- Leads cables through the middle of an arm joint, shields them from the fast rotor round it, and carries the output's encoder ring to the rear.
- Datum: rear face of the output flange, z backward.
- Flange: a 20.00 mm bore, 10 mm deep, running forward from z = 0. The tube must turn with it without play.
- Encoder ring: 20 mm bore, from z 106.5 to 111.5, set against a stop at its front.
- Steady bearing, 20 x 27 x 4: from z 113.5 to 117.5. Ring and bearing both slide on from behind.
- Tightest place round it: the reducer's 26 mm bore, turning at up to 3,000 rpm.
- A plastic bush of 17.58 mm is pressed 6 mm deep into each mouth.
- 150 a year.

Drawn tube of 22 x 17 mm already has the right middle: 2 mm clear of the spinning bore outside, and as wide as possible inside. Only the two ends need turning. Aluminium is enough, as the tube carries little more than a bearing's friction.

The front end is 20.03 mm, pressed into the flange until the 22 mm shoulder meets it. That fixes the tube's length position without a screw.

The rear end is turned to 19.98 mm for 11 mm. Its shoulder at z 106.5 stops the encoder ring, and so sets the gap to the reader. The bearing slides on behind the ring over the same diameter.

Both mouths are bored to 17.5 mm, 6.5 mm deep, which grips the bushes by 0.08 mm and still leaves 1.2 mm of wall. The whole tube is 127.5 mm long.

CAD program (FreeCAD, mm):

```python
"""Large cable tube."""

import FreeCAD as App
import Part
from FreeCAD import Vector

WAVE = (0.5, 2)  # wave washers: sheet and working height; free, they stand 3 high
OUT_SUNK = 5
BRAKE_L = 12
RING_T = 5
AIR_GAP = 0.5
READER_T = 1.5
MOUTH_SEAT = 6


class Joint:
    """Sizes of a joint module: z runs from the port's axis toward the output, x out of the port."""

    def __init_subclass__(j):
        j.out_z = j.face - OUT_SUNK
        j.seat = j.out_z - j.gear_l
        j.stack_z = j.seat - j.coil_gap - j.coil - j.stack
        j.room_z = j.stack_z - j.coil - 1
        j.bearing_z = j.room_z + j.bearing_out - j.bearing[2]
        j.casing_z = j.bearing_z - WAVE[1]
        j.brake_z = j.casing_z - BRAKE_L
        j.ring_seat = j.brake_z - 0.5
        j.ring_z = j.ring_seat - RING_T
        j.reader_z = j.ring_z - AIR_GAP - READER_T
        j.steady_z = j.reader_z - j.steady[2]


class LARGE(Joint):
    face = 66
    gear_l = 51
    out_floor = 71
    stack, coil, coil_gap = 23, 5, 1
    bearing, bearing_out, steady, tube = (45, 58, 7), 1, (20, 27, 4), (22, 17)
    bush = (17.5, 15)


def half_section(points):
    """The section of a turned piece in XZ (radius, z), from points (diameter, z) or (diameter, z, chamfer)."""
    corners, ends = [], [Vector(p[0] / 2, 0, p[1]) for p in points]
    for k, (p, here) in enumerate(zip(points, ends)):
        if len(p) > 2:
            for other in (ends[k - 1], ends[(k + 1) % len(ends)]):
                corners.append(here + (other - here).normalize() * p[2])
        else:
            corners.append(here)
    return Part.Face(Part.makePolygon(corners + [corners[0]]))


def turned(points):
    return half_section(points).revolve(Vector(0, 0, 0), Vector(0, 0, 1), 360)


def tube_outline(j):
    """The output's encoder ring sits against the rear shoulder; the steady bearing slides on behind it.

    Here z runs forward from the port's axis: the flange's rear face, the brief's datum, is at out_z = 61, and the brief's z is 61 less this one.
    """
    (d, bore), pressed, seat, mouth, deep = j.tube, j.steady[0] + 0.03, j.steady[0] - 0.02, j.bush[0], MOUTH_SEAT + 0.5
    return [(mouth, j.steady_z, 0.3), (seat, j.steady_z, 0.3), (seat, j.ring_seat), (d, j.ring_seat), (d, j.out_z), (pressed, j.out_z), (pressed, j.out_floor, 0.3), (mouth, j.out_floor, 0.3),
            (mouth, j.out_floor - deep), (bore, j.out_floor - deep), (bore, j.steady_z + deep), (mouth, j.steady_z + deep)]


def make_cable_tube(j):
    return turned(tube_outline(j))


result = make_cable_tube(LARGE)
Part.show(result)
```
